We need an upper bearing for the winding arbor of a clockwork toy, 50,000 a year. The arbor's journal is 4.0 mm across and passes up through a 5.5 mm hole in a steel plate 0.5 mm thick. Take the plate's top as the datum.

The arbor has a shoulder 5.4 mm across, 1.05 mm below the datum. It must keep 0.25 mm of end float under the bearing. The key's foot is 4.2 mm above the datum. A wire lies across the plate with its near side 4.6 mm from the arbor's axis.

The arbor turns slowly, about five turns at a time. A 20 N knock on the key puts up to 67 N sideways on this bearing. The plate is lowered over the arbor at assembly, so the bearing has to find the journal. It can be seen from above.

The plate alone would bear on 0.5 mm of edge, about 34 MPa under 67 N. A collar 2.2 mm long from end to end brings that below 9 MPa.

It is headed and pierced in brass C260, which is ductile enough for its tail to be flared under the plate. The 5.4 mm spigot fits the hole with 0.1 mm of play, and the flared rim is 6.0 mm across. The rim is 0.3 mm thick, which leaves exactly the 0.25 mm float above the arbor's shoulder.

The bore is 4.1 mm, with a 0.3 mm chamfer at the bottom to lead the journal in. Above the plate the collar is 9 mm across, just inside the wire, and domes up to a 5.6 mm flat at 1.4 mm. Nickel plating suits the visible top.

The model, in CadQuery:

```python
"""Collar."""

import cadquery as cq

PLAY = 0.1  # on the diameter of running and riveted holes
LEAD = 0.3
CARRIER_T = 0.5
STAKE_H = 0.3
JOURNAL_D = 4
COLLAR_D, COLLAR_H, COLLAR_TOP_D = 9, 1.4, 5.6
COLLAR_SPIGOT_D, COLLAR_RIM_D = 5.4, 6


def flared(d, bore, rim):
    """How long a tube of d must stand proud to be flared to this rim (diameter, thickness)."""
    return rim[1] * (rim[0] ** 2 - bore ** 2) / (d ** 2 - bore ** 2)


staked = True

bore, rim = JOURNAL_D + PLAY, (COLLAR_RIM_D, STAKE_H)
collar = (
    cq.Workplane("XZ")
    .lineTo(0, COLLAR_H)
    .lineTo(COLLAR_TOP_D / 2, COLLAR_H)
    .tangentArcPoint((COLLAR_D / 2, COLLAR_H / 3), relative=False)
    .lineTo(COLLAR_D / 2, 0)
    .close()
    .revolve(360, (0, 0, 0), (0, 1, 0))
)
spigot_h = CARRIER_T + (0 if staked else flared(COLLAR_SPIGOT_D, bore, rim))
collar = collar.union(cq.Workplane("XY").circle(COLLAR_SPIGOT_D / 2).extrude(-spigot_h))
if staked:
    collar = collar.union(
        cq.Workplane("XY", origin=(0, 0, -CARRIER_T - STAKE_H)).circle(COLLAR_RIM_D / 2).extrude(STAKE_H)
    )
collar = collar.faces(">Z").workplane(origin=(0, 0, 0)).hole(bore)
collar = collar.faces("<Z").edges(cq.selectors.RadiusNthSelector(0)).chamfer(LEAD)

result = collar
```
